- Base of a robot's gripping head: four wheel shafts stand on it, and two motors hang behind it.
- Datum: wrist axle; y along the arms, x from the middle.
- Shafts in flanged bearings, 28.575 mm outside: (±85, 276.4) and (±130, 424.7).
- Spacers to the front plate, M6: (±143, 328) and (±80.5, 198).
- Arms behind, M6: (±38.1, 137) and (±38.1, 188).
- Motors: 8 mm shafts at (±75.9, 229.4). Two 4.83 mm screws each: (±88.6, 251.4) and (±63.2, 207.4). A 6.35 mm spacer between each motor and the plate takes the motor's 19.05 mm pilot.
- A sensor's wire passes through at (74, 146).
- Pieces up to 240 mm wide enter from the far end, between the wheels; leave the middle open down to y = 190.
- Belts pull the shafts with up to 170 N. The head reaches outside the frame and hits shelves and robots.
- One a year.

Knocks decide the material. Polycarbonate gives way and springs back, where a thin aluminium plate would stay bent and put the shafts out of line. A 4.8 mm sheet is routed in one set-up, outline and holes together, so the bearing centres that tension the belts between the wheel shafts come from one program. The motors' screws leave about 0.3 mm of play either way in their 5.5 mm holes: push each motor away from its inner shaft, to draw its belt tight, while the screws are tightened. Do this before the wheels go on, and with a ball-ended key: the screws at (±88.6, 251.4) lie just under the rims of the inner shafts' 51 mm pulleys, where a straight key can't reach.

The shape is a U, 326 mm wide, with a prong round each outer shaft. The throat ends in a 34 mm radius at y = 184. That leaves 57 mm of plate below it for the arms' lower bolts.

Bearing holes are 0.08 mm under size, a tighter press than in metal because the plastic yields. The prong leaves 5.7 mm round its bearing, and the inner shafts, which also take the motors' belts, have 21 mm or more toward the throat. Motor shafts pass through 12 mm holes. A second wire hole at x = −74 keeps the plate symmetrical.

CAD program (OpenSCAD, mm):

```openscad
// Rear head plate.

$fn = 96;

MEDIUM = 4.8;
M5_HOLE = 5.5;
M6_HOLE = 6.6;
PLASTIC_PRESS = 0.08;
HEX_BEARING = 28.575;
PLASTIC_HEX_SEAT = HEX_BEARING - PLASTIC_PRESS;
MOTOR_CIRCLE = 50.8;

function polar(r, angle) = r * [cos(angle), sin(angle)];

ARM_X = 38.1;
ARM_BOLTS = [84, 137, 188];
INNER_AT = [85, 276.4];
OUTER_AT = [130, 424.7];
SPACERS_AT = [[143, 328], [80.5, 198]];
LOW_BOLT = [74, 146];
HEAD_FOOT = 127;
REAR_THROAT = [218, 34];
PRONG_R = 20;
// from the inner shaft, on a 205 belt
HEAD_MOTOR_R = 47.85;
HEAD_MOTOR_WAY = -101;
HEAD_MOTOR_TURN = 60;
HEAD_MOTOR_AT = INNER_AT + polar(HEAD_MOTOR_R, HEAD_MOTOR_WAY);
MOTOR_SHAFT_HOLE = 12;
SIDES = [-1, 1];

// The direction in which a taut line leaves round a for round b.
function leaving(a, b) =
    atan2(b.y - a.y, b.x - a.x) - acos((a.z - b.z) / norm([b.x - a.x, b.y - a.y]));

// The angle turned from meet to leave: anticlockwise, or clockwise in a hollow.
function turn(meet, leave, r) =
    let (full = r < 0 ? -360 : 360, d = leave - meet)
    d - full * floor(d / full);

function rim(circle, angle) = [circle.x, circle.y] + polar(circle.z, angle);

// The face inside a line drawn taut round circles.
// Each is [x, y, r], taken anticlockwise; r < 0 is a hollow.
module wrapped(rounds) {
    n = len(rounds);
    polygon([
        for (k = [0:n - 1])
            let (
                circle = rounds[k],
                meet = leaving(rounds[(k + n - 1) % n], circle),
                sweep = turn(meet, leaving(circle, rounds[(k + 1) % n]), circle.z),
                steps = max(1, ceil(abs(sweep) * $fn / 360))
            )
            for (i = [0:steps]) rim(circle, meet + sweep * i / steps)
    ]);
}

// The right half's points, then their mirror images in the opposite order.
function both(points) = concat(points, [
    for (i = [len(points) - 1:-1:0])
        let (p = points[i])
        if (p.x != 0) [-p.x, p.y, p.z]
]);

function mirrored(points) = [for (p = points, s = SIDES) [s * p.x, p.y]];

module holes(d, points) {
    for (p = points) translate(p) circle(d = d);
}

MOTOR_HOLES = [for (side = SIDES) [0, side * MOTOR_CIRCLE / 2]];
HEAD_EDGE = [
    [82, HEAD_FOOT + 10, 10],
    [132, 182, -40],
    [138, 322, 25],
    [OUTER_AT.x, OUTER_AT.y, PRONG_R]
];

linear_extrude(MEDIUM)
    difference() {
        wrapped(both(concat(HEAD_EDGE, [
            [85, 338, -25],
            [INNER_AT.x, INNER_AT.y, 36],
            [0, REAR_THROAT[0], -REAR_THROAT[1]]
        ])));
        holes(PLASTIC_HEX_SEAT, mirrored([INNER_AT, OUTER_AT]));
        holes(M6_HOLE, mirrored(concat(
            SPACERS_AT,
            [LOW_BOLT],
            [for (i = [1:len(ARM_BOLTS) - 1]) [ARM_X, ARM_BOLTS[i]]]
        )));
        holes(MOTOR_SHAFT_HOLE, mirrored([HEAD_MOTOR_AT]));
        for (s = SIDES)
            translate([s * HEAD_MOTOR_AT.x, HEAD_MOTOR_AT.y])
                rotate(s * (HEAD_MOTOR_TURN - 90))
                    holes(M5_HOLE, MOTOR_HOLES);
    }
```
